Two micro servos lie on their sides, tail to tail, in a toy-sized robot, and this part must hold both down with a single 2 × 8 mm screw that a pupil can undo. From the screw hole in the flat seat between them, the cases begin 7.5 mm to either side and run out to their ears at 23.4 mm, reach 10.7 mm forward and 12.1 mm back, and stand 12.2 mm high on ribs centred 13.5 and 21 mm out, level with the seat. A child who holds a wheel loads each servo with 0.22 N m about its shaft, which runs sideways. There is 17 mm of height above the seat, and 1,000 are made a year.

A held wheel tries to tip the servo about one end of its case, 10.7 mm from the screw, so each case needs about 220/10.7 = 21 N of clamp to stay flat. A rigid bracket would either crush the case or miss it, depending on the print's tolerance. This one is a spring.

It is a channel with flanges that reach outward over both cases. The base is 3 mm thick for the screw; the webs and flanges are 2.8 mm and bend. A ridge at each flange tip touches the case between its two ribs. The ridges sit 11.5 mm above the underside of the base and the cases are 12.2 mm high, so the screw draws the base down by 0.7 mm. I estimate 42 N per servo from that, still to be tested; a servo that lifts slightly stretches the spring and is pressed harder. Webs and flanges of 2 mm, drawn down by 0.5 mm, would give only 15 N. That is 6 N short of the 21 N: a case would start to lift at 15 × 10.7 = 160 N mm, or 0.16 N m, and rock when a wheel is held. I estimate that they would take 0.4 mm of the 0.5 mm and the base 0.1 mm. Their stiffness goes with the cube of the thickness, so at 15 N those of 2.8 mm give only 0.4/1.4³ = 0.15 mm, or 0.25 mm with the base, and the draw of 0.7 mm brings the clamp to about 15 × 0.7/0.25 = 42 N. PLA slackens under a steady load; with a third lost, 28 N is left, still above the 21 N. A draw of 0.5 mm would leave only 20 N. The clamp must therefore be measured when new and again after some weeks on the servos. The flange tips stand 12.2 + 1.8 + 2.8 = 16.8 mm above the seat, and about 0.1 mm more as they tilt under load, within the 17 mm.

It is printed solid in PLA, standing on end. The layers then run round the bends with the load. Printed flat, the webs would be pulled apart between layers.

CAD program (build123d, mm):

```python
"""Servo bracket. Origin under the middle of its base."""

from build123d import *

FIT = 0.2
CLEAR_D = 2.3
TYRE_D = 50
AXLE_Z = TYRE_D / 2
WHEEL_X = 37.2
SERVO_W = 12.2
SERVO_UP = 6.8
SERVO_DOWN = 15.9
COLLAR_H = 4
SPLINE_H = 3
SPLINE_TOP = SERVO_UP + COLLAR_H + SPLINE_H
EARS_X = WHEEL_X - SPLINE_TOP
SERVO_BED, SERVO_TOP = AXLE_Z - SERVO_W / 2, AXLE_Z + SERVO_W / 2
BRACKET_L, BRACKET_T, BRACKET_SPAN, BRACKET_CORNER = 21, 3, 36, 2
BRACKET_WALL = 2.8  # webs and flanges are thinner than the base, and are the clamp's spring
BRACKET_DRAW = 0.7  # the bracket rests on the servos this far over its seat, and its screw draws it down
JAW_W, JAW_H = 2, 1.8  # the ridge at each flange's tip that presses on the case
BRACKET_Z = SERVO_BED + BRACKET_DRAW
BRACKET_HALF = EARS_X - SERVO_DOWN - FIT / 2


def outline(plane, points):
    """A closed polygon on a plane."""
    with BuildSketch(plane) as sketch:
        with BuildLine():
            Polyline(*points, close=True)
        make_face()
    return sketch.sketch


def both_sides(points):
    """The whole outline from its right half."""
    return [*points, *[(-u, v) for u, v in reversed(points)]]


def clipped(width, length, corner):
    """A rectangle with its corners cut at 45 degrees."""
    x, y = width / 2, length / 2
    return both_sides([(x - corner, -y), (x, corner - y), (x, y - corner), (x - corner, y)])


jaw, web, tip = SERVO_TOP - BRACKET_Z, BRACKET_HALF - BRACKET_WALL, BRACKET_SPAN / 2
high, top, edge = jaw + JAW_H, jaw + JAW_H + BRACKET_WALL, BRACKET_T / 3
right = [(web - edge, BRACKET_T), (web, BRACKET_T + edge), (web, top - edge), (web + edge, top), (tip, top), (tip, jaw), (tip - JAW_W, jaw),
         (tip - JAW_W - JAW_H, high), (BRACKET_HALF + edge, high), (BRACKET_HALF, high - edge), (BRACKET_HALF, edge), (BRACKET_HALF - edge, 0)]
with BuildPart() as bracket:
    extrude(outline(Plane.XZ, both_sides(right)), BRACKET_L / 2, both=True)
    extrude(outline(Plane.XY, clipped(BRACKET_SPAN, BRACKET_L, BRACKET_CORNER)), top, dir=(0, 0, 1), mode=Mode.INTERSECT)
    Hole(CLEAR_D / 2)

result = bracket.part
```
